The landing skids of a cargo drone are level tubes with open ends. People walk past them, straps catch on them, and mud gets in. Close the ends.

- Tube: 30 mm outside, 27 mm bore, cut square.
- The tube's axis is 18 mm above flat ground, because the aircraft stands on fittings further in. The closure should not touch flat ground.
- The nearest bolt through the tube is nearly 300 mm from its end.
- It goes in by hand, without glue or tools, and must stay put through vibration and landing knocks.
- Sun, rain, frost and mud.
- 600 a year.

A soft plug does the whole job, so I mould it in EPDM, which stands sun and frost.

The plug is 27.8 mm across in a 27 mm bore, so it is squeezed 0.4 mm all round and holds by friction. It goes 16 mm deep, and its last 2 mm taper to 25.8 mm so that a hand can start it square.

A solid plug would be too stiff to push in. I hollow it from the inner end, which leaves a wall of about 4 mm that can yield. The hollow also draws easily off the mould's core and saves rubber.

Outside, a 6 mm thick head of 31 mm diameter covers the sharp cut edge of the tube. Its 3 mm rounded rim lets straps slide off. The head stays 2.5 mm above flat ground.

CAD program (CadQuery, mm):

```python
"""Skid cap."""

import cadquery as cq

RUBBER_GRIP = 0.4
SKID_D = 30
GEAR_WALL = 1.5
CAP_L, CAP_PLUG = 6, 16

plug = SKID_D / 2 - GEAR_WALL + RUBBER_GRIP

result = (
    cq.Workplane("XZ")
    .polyline([
        (0, CAP_L),
        (SKID_D / 2 + 0.5, CAP_L),
        (SKID_D / 2 + 0.5, 0),
        (plug, 0),
        (plug, 2 - CAP_PLUG),
        (plug - 1, -CAP_PLUG),
        (plug - 3.6, -CAP_PLUG),
        (plug - 4, 1),
        (0, 1),
    ])
    .close()
    .revolve(360, (0, 0), (0, 1))
    # floor of the hollow plug
    .edges(cq.selectors.RadiusNthSelector(0)).fillet(2)
    # outer rim of the cap
    .faces(">Z").edges("%CIRCLE").fillet(3)
)
```
